The drone shows its heading by a light under each arm. This part spreads the light and closes the hole; 240,000 a year.

Take the inner face of the arm cover's floor as z 0, with the slot's centre as origin and z up into the arm. The floor is 1.1 mm thick. Its slot is 13.2 x 5.0 mm with round ends. A light board, 16.4 x 7 x 0.8 mm, lies on the part, with two 1.4 mm holes at x ±6.4. Its components face down and need a space 10 x 2.5 mm and 1 mm deep. Posts in the arm press on the back of the board, so nothing else needs to hold it.

The lens meets grass and grit on landing. Our moulder fills clear plastics reliably down to 1 mm.

The arm already presses the board down, so the lens can simply be trapped, with no glue or screw. A flange of 16.4 x 7 mm and 1.0 mm thick rests on the cover's floor. Below it a 13 x 4.8 mm window fills the slot with 0.2 mm of play and stands 0.2 mm proud, with a small chamfer.

A pocket of 10.2 x 2.8 mm, 1.2 deep, is there for the components. It leaves 1.1 mm below and about 1.0 mm at the sides, which is right at the limit for filling. Its corners are rounded to only 0.3 mm, and so clear the corners of the 10 x 2.5 mm by 0.05 mm. A radius of 0.8 mm would cut 0.16 mm into them, and the board could rest on its components; 0.4 mm would clear them by only 0.01 mm, which the moulding's tolerance can use up. This leaves 0.80 mm at the four corners, but only over the 0.2 mm by which the pocket reaches below the flange, and the window still fills past them along the sides and ends. Two 1.2 mm pegs locate the board and end 0.3 mm above it.

Polycarbonate stands knocks on landing better than acrylic. It must be a white, diffusing grade, since flat faces in clear plastic would not spread the light. The piece is injection moulded, with pocket and pegs on one side and the window on the other, so the mould opens straight. It is symmetrical and fits either way round.

CAD program (CadQuery, mm):

```python
"""Light lens."""

import cadquery as cq

WALL = 1.0
COVER_WALL = 1.1
LENS_L = 13
LENS_W = 4.8
LIGHT_L = 16.4
LIGHT_W = 7
LIGHT_T = 0.8
LIGHT_PEG = 6.4


def make_light_lens():
    """Its flange lies on z = 0."""
    flange = (
        cq.Workplane("XY")
        .rect(LIGHT_L, LIGHT_W)
        .extrude(WALL)
        .edges("|Z")
        .fillet(1.5)
    )
    window = (
        cq.Workplane("XY")
        .slot2D(LENS_L, LENS_W)
        .extrude(-COVER_WALL - 0.2)
        .faces("<Z")
        .edges()
        .chamfer(0.3)
    )
    pocket = (
        cq.Workplane("XY", origin=(0, 0, -0.2))
        .rect(LENS_L - 2.8, LENS_W - 2)
        .extrude(WALL + 0.2)
        .edges("|Z")
        .fillet(0.3)  # a radius over 0.42 would touch the board's components
    )
    pegs = (
        cq.Workplane("XY", origin=(0, 0, WALL))
        .pushPoints([(LIGHT_PEG, 0), (-LIGHT_PEG, 0)])
        .circle(0.6)
        .extrude(LIGHT_T + 0.3)
    )
    return flange.union(window).cut(pocket).union(pegs)


result = make_light_lens()
```
